The rear cover of a tug has a V-shaped opening at its top, 219 mm wide at its lower edge, 314 mm at the upper one and 157 mm high. This part closes it from behind and holds a 90 g depth camera. From the middle of the opening's lower edge, M4 weld studs, each with a collar 5.5 mm across and 1 mm high, stand on the cover 85 mm to each side and 11 mm below, and 155 mm to each side and 115 mm above. The camera's face, 90 × 24 mm, is centred 70 mm up, between M4 threads 110 mm apart. Two grip recesses, 20 mm wide and 72 mm high, come through the cover 156 mm to each side, centred 54 mm up. Behind each, a 10 mm wide bracket bears on the cover up to 7 mm above and below the recess. The cover's flat face ends 170 mm from the middle. Used indoors, 200 a year.

Everything here mounts in one plane, so a flat laser-cut panel is enough. It is DC01, painted black, and 2 mm thick because no fold stiffens it and the camera must keep its aim. It also ties together the two sides of the cover, which the V leaves open at the top.

The outline follows the opening with an overlap, 22 mm at the foot and 12 mm at the top corners. The grip recesses and their brackets stand in the way halfway up, so the panel is notched to 289 mm wide there; at the notch's upper end about 5 mm of overlap remains. At the top it widens to 338 mm, 1 mm short of the flat face's ends.

The stud holes are 6 mm to pass the studs' 5.5 mm collars, so that the panel lies flat on the cover. That leaves only 0.25 mm of play each way, so the studs place the panel in the V and must be welded through a template. The camera looks through a window of 91 × 25 mm, 0.5 mm clear all round.

The part in CadQuery (millimetres):

```python
"""Rear fascia. x = 0 is the cover's middle; y runs up from the floor, with the opening's lower edge at y = 400; z = 0 lies on the cover's inner face, and z points into the tug."""

import math
import cadquery as cq

SIDE = 300
CORNER = 120
CORNER_R = 24
BELT, SEAM = 560, 3
COVER_TOP = BELT - SEAM
VEE_TOP, VEE_FOOT, VEE_FRONT, VEE_REAR = 157, 58, 231, 400  # the V's half widths at y = COVER_TOP and y = VEE_FRONT, where the front cover's deeper V ends; the rear one ends at y = VEE_REAR
FASCIA_T = 2
POCKET_Z = 454
POCKET_Y = 156
POCKET_W = 20
POCKET_H = 72
REAR_CAMERA_Z = 470
DEPTH_CAMERA = (90, 110)
BOTH = (-1, 1)


def pair(pitch, y=0):
    return [(s * pitch / 2, y) for s in BOTH]


def mirrored(half):
    """A closed outline from its half."""
    return half + [(-x, y) for x, y in reversed(half)]


def vee(z):
    """Half the width of the V opening at a height above the floor."""
    return VEE_FOOT + (VEE_TOP - VEE_FOOT) * (z - VEE_FRONT) / (COVER_TOP - VEE_FRONT)


def setback(angle, radius):
    return radius * math.tan(math.radians(angle / 2))


REAR_STUDS = [p for s in BOTH for p in ((s * (vee(515) + 11), 515), (s * 85, VEE_REAR - 11))]
FACE_HALF = SIDE - CORNER - setback(45, CORNER_R)
foot = VEE_REAR

notch, edge = POCKET_Y - POCKET_W / 2 - 1.5, FACE_HALF - 1
low, high = POCKET_Z - POCKET_H / 2 - 4, POCKET_Z + POCKET_H / 2 + 8
half = [(vee(foot - 22) + 26, foot - 22), (notch, low), (notch, high), (edge, high + 8), (edge, COVER_TOP)]

studs = cq.Workplane("XY").pushPoints(REAR_STUDS).circle(6 / 2).extrude(FASCIA_T)
camera_screws = cq.Workplane("XY").pushPoints(pair(DEPTH_CAMERA[1], REAR_CAMERA_Z)).circle(4.5 / 2).extrude(FASCIA_T)
window = (
    cq.Workplane("XY")
    .center(0, REAR_CAMERA_Z)
    .rect(DEPTH_CAMERA[0] + 1, 25)
    .extrude(FASCIA_T)
    .edges("|Z")
    .fillet(6)
)

panel = cq.Workplane("XY").polyline(mirrored(half)).close().extrude(FASCIA_T)
for y, radius in ((foot - 22, 8), (high + 8, 4), (COVER_TOP, 3)):
    corners = cq.selectors.BoxSelector((-SIDE, y - 0.1, FASCIA_T / 4), (SIDE, y + 0.1, FASCIA_T * 3 / 4))
    panel = panel.edges(corners).fillet(radius)
panel = panel.cut(studs).cut(camera_screws).cut(window)

result = panel
```
